Someone looking in from the front must see whether each row of contacts is really shut, so the sign has to ride on the contact shaft itself.

The shaft is 32 mm square with 3 mm corners. Its underside has two M4 threads, 7 mm in front of and behind the axis; the square ends 8.5 mm to the right of them. Shut, the shaft is tipped 9° front down. Open, it is 33° front up.

A fixed dark mask stands in front, its rear face 50 mm ahead of the axis. It covers heights from 2 to 35 mm above the axis, and reaches 10 mm left of the threads. The sign must show fully below the mask when shut and hide behind it when open. The only load is its own inertia in a 0.1 s swing. Make 300 a year.

A bent strip does it: a foot under the shaft and a vane in front. I use 3 mm mild steel, laser cut and bent once, so it cannot flutter or be knocked out of place easily.

The strip is 14 mm wide, inside both the shaft's end and the mask's edge. The foot starts where the rear corner's radius begins, so it lies flat, and runs forward to 36 mm from the axis. Two 4.5 mm holes take the screws; two, because one would let it twist.

The vane then rises, leaning slightly forward, to 6 mm above the axis level in the shaft's own frame. With the shaft tipped 9° down, its top falls just below the axis, clear under the mask. At 33° up the vane stands between about 5 and 29 mm, wholly behind it. Its outermost corner swings at 45 mm radius and clears the mask by nearly 5.

Yellow zinc shows up against the dark mask. With the contacts open, the foot's underside still shows below the mask, so it must be blackened after plating.

CAD program (CadQuery, mm):

```python
"""Position flag."""

import math
import cadquery as cq

SHAFT_A = 32
SHAFT_R = 3
FLAG_W = 14
FLAG_T = 3
FLAG_SCREWS = (-7, 7)
FLAG_VANE = [(-36, -SHAFT_A / 2), (-42, 6)]

(bend_y, bend_z), (tip_y, tip_z) = FLAG_VANE
end_y = SHAFT_A / 2 - SHAFT_R
turn = math.atan2(tip_z - bend_z, bend_y - tip_y)
outer_y = bend_y - FLAG_T * math.tan(turn / 2)
outer_z = bend_z - FLAG_T

# The section of the folded sheet; the inside radius is the thickness
result = (
    cq.Workplane("YZ")
    .polyline([
        (end_y, bend_z),
        (bend_y, bend_z),
        (tip_y, tip_z),
        (tip_y - FLAG_T * math.sin(turn), tip_z - FLAG_T * math.cos(turn)),
        (outer_y, outer_z),
        (end_y, outer_z),
    ])
    .close()
    .extrude(FLAG_W / 2, both=True)
    .edges("|X").edges(cq.selectors.NearestToPointSelector((0, bend_y, bend_z)))
    .fillet(FLAG_T)
    .edges("|X").edges(cq.selectors.NearestToPointSelector((0, outer_y, outer_z)))
    .fillet(2 * FLAG_T)
    .faces("<Z").workplane(origin=(0, 0, 0))
    .pushPoints([(0, y) for y in FLAG_SCREWS])
    .hole(4.5)
)
```
